A fabric bellows keeps dirt off the screws under a lifting table. This part holds its lower end to the vehicle. Sizes count from the centre of the opening, x along the vehicle.

- It lies on a sheet floor 2.5 mm thick, flat over x = ±272 and y = ±367, with an opening of 452 × 638 mm that must stay clear. Six M5 clinch nuts are pressed into the floor from below, at x = 0 and ±192 on y = ±354, so no nut has to be held from inside.
- The bellows is glued on by a flat cuff. The cuff's outer edge is at x = ±254 and y = ±347, and it is 13.5 mm wide.
- Above the cuff the folds bulge to x = ±262 and y = ±355.
- Staff must be able to free the bellows from outside, without reaching into it, and lift it for service.
- The load is only the pull of the fabric over 80 mm of travel.
- Damp air, 40 a year.

Only fabric pulls on it, so a flat ring of 3 mm S235, laser-cut and zinc plated, is enough. Its opening repeats the one in the floor, 452 × 638 mm, and gives the cuff a full seat.

Fastening from outside settles the outline. Along x the ring ends with the folds at ±262. Along y it goes on to ±362, which makes room for three 5.5 mm holes on each short side, at y = ±354 and x = 0 and ±192. They lie clear of the glued cuff, with 5 mm of metal outside them. M5 hexagon screws there can be turned from the side with an open spanner. The outer corners are cut off by 20 mm.

CAD program (build123d, mm):

```python
"""Lower bellows frame."""

from build123d import *

HATCH = (226, 319)  # half sizes of the opening under the bellows
BELLOWS = (262, 355)
BELLOWS_CORNER = 30
LOWER_RING_T = 3
LOWER_RING_Y, LOWER_SCREW_X, LOWER_SCREW_Y = 362, 192, 354  # screwed from outside, so that the bellows can be lifted for service
CLEAR = {3: 3.4, 4: 4.5, 5: 5.5, 6: 6.6, 8: 9, 10: 11, 12: 13.5}


def octagon(x, y, cut):
    return [(x, y - cut), (x - cut, y), (cut - x, y), (-x, y - cut), (-x, cut - y), (cut - x, -y), (x - cut, -y), (x, cut - y)]


LOWER_RING_HOLES = [(i * LOWER_SCREW_X, j * LOWER_SCREW_Y) for j in (-1, 1) for i in (-1, 0, 1)]
t = LOWER_RING_T
half_width = LOWER_RING_Y
holes = LOWER_RING_HOLES
hole = CLEAR[5]

with BuildPart() as frame:
    with BuildSketch():
        Polygon(*octagon(BELLOWS[0], half_width, BELLOWS_CORNER - 10), align=None)
        RectangleRounded(2 * HATCH[0], 2 * HATCH[1], 10, mode=Mode.SUBTRACT)
    extrude(amount=t)
    with Locations(*holes):
        Hole(hole / 2)

result = frame.part
```
